A servo motor sticks out sideways from the elbow of a robot arm. Its back needs shielding from racks and trolleys. Knocks come from behind, at the height of the motor's axis or below.

- Mounting face: flat, parallel to the motor's axis and 80 mm behind it.
- Threads in the face: two M5, 40 mm below and 35 mm above the axis. Distances along the motor are measured from these.
- The face supports a guard from 8 mm on one side of the threads to 37 mm on the motor's side.
- Motor: flange 130 mm square from 35 mm on; the body, with its brake, ends at 129 mm. A narrower encoder cap, 86 mm across, goes on to 163 mm and needn't be covered.
- Knock: 300 N at the far edge, without touching the motor.
- The part rides on the arm, so keep it light.
- 200 a year.

The guard is a plate that stands out from the face like a shelf, past the motor's back. I cut it flat from 4.76 mm 5052 aluminium: it weighs about 0.23 kg, a third of the same plate in steel, and needs no bends.

It is 150 mm long and 119 mm high. It reaches 130 mm from the screws, just past the end of the brake, and covers from 69 mm below the axis to 50 mm above.

The free part begins where the face ends, 93 mm from the far edge. There 300 N gives 300 × 93 / (119 × 4.76² / 6) = 62 MPa, and the edge moves about 1.5 mm, as the plate also bends between the face's edge and the screws. The gap to the motor's flange is 15 mm. The two screws sit 37 mm behind the face's edge and share 300 × 93 / 37 = 750 N, which M5 bears easily. The corners have an 8 mm radius, so they don't snag or cut.

The part in build123d (millimetres):

```python
"""Elbow guard. It lies on the mounting face at x = 0. The motor's axis is at the height z = 0; the threads are at y = 10, and the motor runs from them toward -y."""

import math
from typing import NamedTuple
from build123d import *

class Cut(NamedTuple):
    """A machined feature. Places and outlines give the two coordinates other than that of `up`, in xyz order."""

    name: str
    kind: str  # face, pocket: an outline; seat, fit, groove: a round recess; mouth: a chamfer on one; channel: a ring between two diameters; drill, sink, ream, index, tap, tap through, tap port: holes
    up: str  # the side that it opens to
    top: float
    floor: float
    size: object  # a diameter, or the corners (u, v, radius) of an outline
    at: tuple = ((0, 0),)


def grid(us, vs):
    return [(u, v) for u in us for v in vs]


def rect(u0, u1, v0, v1, radius=0):
    return [(u0, v0, radius), (u1, v0, radius), (u1, v1, radius), (u0, v1, radius)]


def turned_to(points, centre, angle):
    c, s = math.cos(math.radians(angle)), math.sin(math.radians(angle))
    return [(centre[0] + u * c - v * s, centre[1] + u * s + v * c, *rest) for u, v, *rest in points]


PITCH = {3: 0.5, 4: 0.7, 5: 0.8, 6: 1.0, 8: 1.25, 10: 1.5, 12: 1.75, 16: 2.0}  # ISO 261, coarse
CLEAR = {3: 3.4, 4: 4.5, 5: 5.5, 6: 6.6, 8: 9, 10: 11, 16: 18}  # ISO 273, medium; M16 has 0.5 more
LEAD_IN = 0.5
PLATE = 4.76
GUARD_BOLTS = grid([10], [-40, 35])
GUARD_OUTLINE = rect(-120, 30, -69, 50, 8)


def holes(axis, thickness, screw, at):
    return [Cut("screws", "drill", "+" + axis, thickness, 0, CLEAR[screw], at)]


GUARD_CUTS = holes("X", PLATE, 5, GUARD_BOLTS)
SKETCH_PLANE = {"X": Plane.YZ, "Y": Plane.XZ, "Z": Plane.XY}


def spot(axis, level, u=0, v=0):
    return Vector({"X": (level, u, v), "Y": (u, level, v), "Z": (u, v, level)}[axis[-1]])


def way(up):
    return spot(up, -1 if up[0] == "-" else 1)


def facing(up, level, at=(0, 0), turn=0):
    """The place on a face whose z axis points to the side `up`."""
    return Plane(spot(up, level, *at), x_dir=spot(up, 0, 1, 0), z_dir=way(up)).location * Rot(0, 0, turn)


def rounded_path(corners, closed=True):
    """Straight lines through corners (u, v, radius), joined by tangent arcs."""
    points, stations = [Vector(c[0], c[1]) for c in corners], []
    for k, (corner, here) in enumerate(zip(corners, points)):
        radius = corner[2] if len(corner) > 2 else 0
        if not radius:
            stations.append((here, None, here))
            continue
        back, on = (points[k - 1] - here).normalized(), (points[(k + 1) % len(points)] - here).normalized()
        half = math.radians(back.get_angle(on)) / 2
        reach = radius / math.tan(half)
        stations.append((here + back * reach, here + (back + on).normalized() * (radius / math.sin(half) - radius), here + on * reach))
    edges = []
    for k, (start, middle, end) in enumerate(stations):
        if (k or closed) and (start - stations[k - 1][2]).length > 1e-6:
            edges.append(Edge.make_line(stations[k - 1][2], start))
        if middle is not None:
            edges.append(Edge.make_three_point_arc(start, middle, end))
    return Wire(edges)


def outline(size, centre=(0, 0)):
    """A sketch: a circle of that diameter, or an outline through those corners."""
    if isinstance(size, (Face, Sketch)):
        return size
    if isinstance(size, list):
        face = Face(rounded_path(turned_to(size, centre, 0)))
        return face if face.normal_at().Z > 0 else outline(size[::-1], centre)
    with BuildSketch() as sketch:
        with Locations(centre):
            Circle(size / 2)
    return sketch.face()


def pad(size, axis, start, end, centre=(0, 0), draft=0, edge=0):
    """An outline extruded along an axis from one level to another, with draft and a rounded far edge."""
    with BuildPart() as feature:
        extrude(outline(size, centre), amount=abs(end - start), dir=(0, 0, 1), taper=draft)
        if edge:
            fillet(feature.faces().sort_by(Axis.Z)[-1].outer_wire().edges(), edge)
        if SKETCH_PLANE[axis[-1]].z_dir.dot(spot(axis, end - start)) < 0:
            mirror(about=Plane.XY, mode=Mode.REPLACE)
    return Pos(spot(axis, start)) * SKETCH_PLANE[axis[-1]].location * feature.part


def revolved(profile, axis="Z", centre=(0, 0)):
    """A profile of (radius, level, corner radius) turned about an axis."""
    with BuildPart() as feature:
        revolve(Plane.XZ * outline(profile), Axis.Z)
    return facing("+" + axis, 0, centre, 0 if axis == "Z" else 20) * feature.part


def drill_to_ream(size):
    return round(size - (0.5 if size > 13 else 0.3), 1)


def thread_depth(cut):
    return cut.size + 4 if cut.kind == "tap port" else abs(cut.top - cut.floor)


def cutter(cut):
    """The room that a round cut takes, with its mouth on z = 0."""
    depth = abs(cut.top - cut.floor)
    if cut.kind == "channel":
        return revolved(rect(cut.size[0] / 2, cut.size[1] / 2, -depth, 0))
    r = cut.size / 2
    if cut.kind == "mouth":
        return revolved([(0, 0), (r + LEAD_IN, 0), (r - 2 * LEAD_IN, -3 * LEAD_IN), (0, -3 * LEAD_IN)])
    wall = [(r + LEAD_IN, 0), (r, -LEAD_IN), (r, -depth)] if cut.kind == "fit" else [(r, 0), (r, -depth)]
    if cut.kind == "tap":
        pitch = PITCH[cut.size]
        wall += [(r - pitch / 2, -depth), (r - pitch / 2, -depth - 2 * pitch)]
    if cut.kind == "tap port":  # a drilled passage, threaded at its mouth
        passage = r - PITCH[cut.size] / 2
        wall = [(r, 0), (r, -thread_depth(cut)), (passage, -thread_depth(cut)), (passage, -depth)]
    if cut.kind == "ream":
        wall += [(drill_to_ream(cut.size) / 2, z) for z in (-depth, -depth - 1)]
    return revolved([(0, 0), *wall, (0, wall[-1][1])])


def machine(cuts):
    """Takes the cuts out of the part that is being built."""
    drilled = []
    for cut in cuts:
        if isinstance(cut.size, list):
            add(pad(cut.size, cut.up, cut.top, cut.floor), mode=Mode.SUBTRACT)
            continue
        room = cutter(cut)
        rooms = [facing(cut.up, cut.top, at) * room for at in cut.at]
        if cut.kind in ("seat", "fit", "groove", "channel", "mouth"):
            add(rooms, mode=Mode.SUBTRACT)
        else:
            drilled += rooms
    if drilled:
        add(drilled, mode=Mode.SUBTRACT)


size = GUARD_OUTLINE
axis = "X"
start = 0
end = PLATE
cuts = GUARD_CUTS

with BuildPart() as piece:
    add(pad(size, axis, start, end))
    machine(cuts)

result = piece.part
```
